On the column of a lift-assist arm, a bracket holds a swivel block, through which a threaded rod slides. A collar on the rod meets the block and stops the arm's descent. This part joins the bracket's two side ribs along their lower edges. Distances are from the column's axis.

- Column: 70 mm square tube, face at 35.
- Ribs: 8 thick, inner faces 50 apart, 90 high at the column and tapering to 26 at 328.
- Swivel block: 30 x 20, pivoted between the ribs at 292, 15 above their lower edges.
- Rod: 16 across. Below the block it leans toward the column by up to 40 degrees and must not touch.
- Load: 5.6 kN down at the block.
- One per machine, 60 a year.

The ribs alone would be two thin cantilevers, free to lean sideways. A plate between their lower edges ties them into a channel, and it lies on the side that the load compresses.

I make it a plain rectangle, 50 wide to fit between the ribs and 10 thick, laser-cut from S235. It is welded to the ribs and to the column's face.

The rod decides the length. Leaning 40 degrees, its near side passes the plate's underside about 268 from the column's axis. I stop the plate at 250, which leaves 18 mm, so it is 215 long.

Beyond that the ribs stand alone for the last 42 mm to the block. They are still 43 high there, and 5,600 x 42 on two ribs of 8 x 43 gives 48 MPa.

The part in FreeCAD (millimetres):

```python
"""Limit floor."""

import FreeCAD as App
import Part
from FreeCAD import Vector

MAST = (70, 70, 5)
LIMIT_FLOOR = (50, 250, 10)

w, end, t = LIMIT_FLOOR
piece = Part.makeBox(end - MAST[0] / 2, w, t, Vector(MAST[0] / 2, -w / 2, 0))

result = piece
Part.show(result)
```
